A rubber seat in a DN50 gate valve needs a firm backing on its inside, or its heel slips out of its groove. This part gives that backing, and it also forms the narrowest stretch of the water passage.

Datum: a shoulder in the iron body, facing upstream, where the passage narrows to 52 mm.
- Body bore: 54.00 mm, from 0 to 7 mm.
- From 7 mm on, the seat surrounds the part and presses inward on it.
- The gate slides past at 15.0 mm and rests at 14.6 mm. It must never touch this part.
- A 45 mm ball must pass.
- It goes in from upstream, after the seat, and stays put without glue. It must come out again when the seat is renewed.
- Dirty water, 16 bar, 95 °C; the flow pushes it toward the shoulder.
- 800 a year.

A plain sleeve does all of this. Grit and hot water call for stainless 304, turned from tube or bar.

The length is 14 mm. That supports the rubber nearly to its tip and still leaves 0.6 mm to the resting gate. The bore is 50 mm, well over the ball, which makes the wall 2 mm.

The outside is 54.06 mm, a press fit of 0.06 mm in the body. That strains the thin wall by 0.06/54 = 0.11%, which is about the yield of 304, so a tighter fit would gain little grip. The flow holds the sleeve against the shoulder in any case.

The leading end tapers by 0.4 mm on the radius over 1.2 mm, so it starts square in the bore and slips through the seat without cutting it.

Because the outlet is 52 mm and the sleeve 50 mm, 1 mm of its end face shows from the outlet. A drift can catch it there and drive it out.

CAD program (CadQuery, mm):

```python
"""Seat retainer. z points upstream, and the body's shoulder lies at z = -18."""

import cadquery as cq

RETAINER_SEAT = (54, -18)
RETAINER_LEAD = 0.4
RETAINER_BORE, RETAINER_TOP, PRESS = 50, -4, 0.06
RETAINER_R = (RETAINER_SEAT[0] + PRESS) / 2
RETAINER_OUTLINE = [
    (RETAINER_R - RETAINER_LEAD, RETAINER_SEAT[1]),
    (RETAINER_R, RETAINER_SEAT[1] + 3 * RETAINER_LEAD),
    (RETAINER_R, RETAINER_TOP),
]

result = (
    cq.Workplane("XZ")
    .polyline([
        (RETAINER_BORE / 2, RETAINER_SEAT[1]),
        *RETAINER_OUTLINE,
        (RETAINER_BORE / 2, RETAINER_TOP),
    ])
    .close()
    .revolve(360, (0, 0, 0), (0, 1, 0))
)
```
